Two copper bars at 48 V carry up to 136 A inside a spraying drone. They lie in an open-topped insulating tray, and this part closes the tray so that a dropped screw or dripping water can't bridge them.
- The tray's rim is flat, 83.3 × 50.3 mm outside. Datum: the middle of the rim.
- Two posts level with the rim take 2.9 mm tapping screws, on the short centre line at 8 mm either side of the datum.
- The highest live screw head is 5 mm below the rim.
- Cables leave through slots that are open at the rim, on three sides of each cell.
- 41 mm is free above the rim.
- It must insulate and not feed a flame. Service staff take it off to reach the terminals.
- 4,000 a year.

With live copper below, the material comes first: flame-retardant glass-filled nylon, injection-moulded, which insulates and stays stiff if a terminal runs warm.

The cover is a 2 mm plate with a lip 1.5 mm deep round its edge. The lip hangs outside the tray's wall with about 0.4 mm of play a side. It locates the cover, and water drips from its edge rather than creeping in over the rim. Since it is only 1.5 mm deep, it closes just the top of the cable slots and leaves the leads free.

The plate is flat underneath, because the 5 mm over the highest screw head is already enough. Two plain 3.2 mm holes take the screws. The sides have 2 degrees of draft, and the mould parts at the drip edge, so it needs no slides.

CAD program (CadQuery, mm):

```python
"""Bus cover. z = 0 on the tray's rim, whose middle, the datum, is at x = 0, y = 163; the cover's edge drips clear of the slots."""

import math
import cadquery as cq


def tan(angle):
    return math.tan(math.radians(angle))


BUS_X = (4.5, 39.5)
BUS_Y = (140, 186)
BUS_LID_SCREWS = [(0, 155), (0, 171)]


def outline(length, width, r):
    """A sketch of the rectangle, its corners rounded."""
    return cq.Sketch().rect(length, width).vertices().fillet(r)


def slab(length, width, z0, z1, draft, r):
    """The rectangle lofted from z0 to z1, narrowing by the draft, its corner radius constant."""
    by = 2 * (z1 - z0) * tan(draft)
    foot = outline(length, width, r)
    top = outline(length - by, width - by, r).moved(cq.Location((0, 0, z1 - z0)))
    return (
        cq.Workplane("XY", origin=(0, sum(BUS_Y) / 2, z0))
        .placeSketch(foot, top)
        .loft(ruled=True)
    )


BUS_LID = (2 * (BUS_X[1] + 4.4), BUS_Y[1] - BUS_Y[0] + 2 * 4.4)

screw_holes = cq.Workplane("XY").pushPoints(BUS_LID_SCREWS).circle(3.2 / 2).extrude(2)

result = (
    slab(*BUS_LID, -1.5, 2, 2, 4)
    .cut(slab(BUS_LID[0] - 2 * 1.8, BUS_LID[1] - 2 * 1.8, -1.5, 0, 2, 2.5))
    .cut(screw_holes)
)
```
